We need a cover, clear to infrared, for the sensor that warns a floor-cleaning robot of stairs. It also carries the sensor into its pocket from below. Take the pocket's inner seat as datum, looking down. The pocket tapers from 24.5 × 7.5 mm at its mouth to 24.2 × 7.2 mm at the seat, and the mouth is 12.3 mm below the seat. Above the seat lies a roof 2.2 mm thick, with a slot of 24.2 × 3.6 mm through it, set 0.4 mm to one side across its width. On the other side the robot's round wall rises from the roof and curves in over the slot's ends: 12.6 mm from the pocket's middle, its inner face is only 0.87 mm off the long centre line.

The sensor's body is 21.5 × 4.5 mm, with a notch 2.6 mm wide and 0.7 mm deep in each end, and ends 4.8 mm below the seat. Emitter and receiver, 3 mm across and 4.5 mm either side of the middle, reach 10.7 mm down. A black barrier between them, 1.1 × 3.9 mm, must reach the mouth, or light leaks straight across. Dust and damp come from below; the only load is the push at assembly. Three go into each robot, 300,000 a year.

The cover has to pass infrared, hold the sensor and fix itself, so I mould it in PC as one small cup. It is 24 × 7 mm outside with 1.2 mm walls, which leaves 21.6 × 4.6 mm for the sensor. Two lens faces stand 0.4 mm proud of the floor, level with the pocket's mouth. A slot of 1.2 × 4 mm between them lets the barrier through.

The rim stops on the seat. In each end wall two slits free a leaf 1.2 mm wide, whose hook passes the roof's slot and catches 0.5 mm over it, with 0.15 mm of slack. The round wall above the roof sets that width: a leaf of 2.2 mm would reach 1.1 mm to each side of the centre line, and so run 0.23 mm into the wall. At 1.2 mm there is 0.27 mm left to the wall, more than the cup's 0.1 mm of side play. The leaf bends 0.5 mm over 10.65 mm on the way in: 1.5 × 1.2 × 0.5 / 10.65² = 0.8% strain, which PC takes. Running the slits 8.3 mm down the wall gives that length without making the cup taller. Steel rising under the barbs forms them without slides.

The model, in FreeCAD:

```python
"""Cliff lens. A cup with two lens faces, and between them a slot for the sensor's black barrier; a leaf in each end wall hooks over its pocket.
z is up from the floor under the robot: the pocket's seat is at 29.8 and its mouth at 17.5."""

import math

import FreeCAD as App
import Part
from FreeCAD import Vector

DRAFT = 0.55
CLIFF_L = 24
CLIFF_W = 7
CLIFF_Z = 17.5
CLIFF_TOP = 32
CLIFF_RIM, CLIFF_CATCH, CLIFF_HOOK_Y, CLIFF_HOOK_ROOT = CLIFF_TOP - 2.2, CLIFF_TOP + 0.15, (-0.6, 0.6), 21.5  # the hooks are narrow, to clear the round wall above the roof


def rect(x0, x1, y0, y1, z, r=0):
    if not r:
        return Part.makePolygon([Vector(x0, y0, z), Vector(x1, y0, z), Vector(x1, y1, z), Vector(x0, y1, z), Vector(x0, y0, z)])

    def corner(x, y, start):
        circle = Part.Circle(Vector(x, y, z), Vector(0, 0, 1), r)
        return Part.ArcOfCircle(circle, math.radians(start), math.radians(start + 90)).toShape()

    return Part.Wire([
        Part.makeLine(Vector(x0 + r, y0, z), Vector(x1 - r, y0, z)),
        corner(x1 - r, y0 + r, 270),
        Part.makeLine(Vector(x1, y0 + r, z), Vector(x1, y1 - r, z)),
        corner(x1 - r, y1 - r, 0),
        Part.makeLine(Vector(x1 - r, y1, z), Vector(x0 + r, y1, z)),
        corner(x0 + r, y1 - r, 90),
        Part.makeLine(Vector(x0, y1 - r, z), Vector(x0, y0 + r, z)),
        corner(x0 + r, y0 + r, 180),
    ])


def prism(x0, x1, y0, y1, z0, z1, r=0):
    """The rectangle carried from z0 to z1, narrowing by the draft as it goes."""
    d = abs(z1 - z0) * math.tan(math.radians(DRAFT))
    start = rect(x0, x1, y0, y1, z0, r)
    end = rect(x0 + d, x1 - d, y0 + d, y1 - d, z1, r - d if r else 0)
    return Part.makeLoft([start, end], True, True)


def patch(w, h, z0, z1, r=0):
    return prism(-w / 2, w / 2, -h / 2, h / 2, z0, z1, r)


def paired(shape):
    return [shape, shape.mirror(Vector(0, 0, 0), Vector(1, 0, 0))]


def lens_face():
    w, h, gap = CLIFF_L - 3, CLIFF_W - 1.2, 1.6
    r = h / 2
    x0, x1, z = gap / 2, w / 2 - r, CLIFF_Z
    wire = Part.Wire([
        Part.makeLine(Vector(x0, -r, z), Vector(x1, -r, z)),
        Part.Arc(Vector(x1, -r, z), Vector(x1 + r, 0, z), Vector(x1, r, z)).toShape(),
        Part.makeLine(Vector(x1, r, z), Vector(x0, r, z)),
        Part.makeLine(Vector(x0, r, z), Vector(x0, -r, z)),
    ])
    return Part.Face(wire).extrude(Vector(0, 0, 0.4))


def cliff_hook():
    x, (y0, y1) = CLIFF_L / 2, CLIFF_HOOK_Y
    points = [(x - 1.05, top), (x, top), (x, CLIFF_CATCH), (x + 0.6, CLIFF_CATCH), (x + 0.6, CLIFF_CATCH + 0.4), (x - 0.4, CLIFF_CATCH + 2.1), (x - 1, CLIFF_CATCH + 2.1)]
    wire = Part.makePolygon([Vector(px, y0, pz) for px, pz in points + points[:1]])
    return Part.Face(wire).extrude(Vector(0, y1 - y0, 0))


def cliff_slits():
    x, (y0, y1) = CLIFF_L / 2, CLIFF_HOOK_Y
    return (paired(prism(x - 2, x + 1, y0 - 0.9, y0, CLIFF_RIM, CLIFF_HOOK_ROOT))
            + paired(prism(x - 2, x + 1, y1, y1 + 0.9, CLIFF_RIM, CLIFF_HOOK_ROOT)))


top = CLIFF_RIM
lens = patch(CLIFF_L, CLIFF_W, top, CLIFF_Z + 0.4, r=2.2)
lens = lens.multiFuse(paired(lens_face())).removeSplitter()
lens = lens.cut(patch(CLIFF_L - 2.4, CLIFF_W - 2.4, top, CLIFF_Z + 1.6, r=1))
lens = lens.cut(Part.makeBox(1.2, CLIFF_W - 3, 1.6, Vector(-0.6, -(CLIFF_W - 3) / 2, CLIFF_Z)))
lens = lens.multiFuse(paired(cliff_hook())).removeSplitter()
for slit in cliff_slits():
    lens = lens.cut(slit)

result = lens.removeSplitter()
Part.show(result)
```
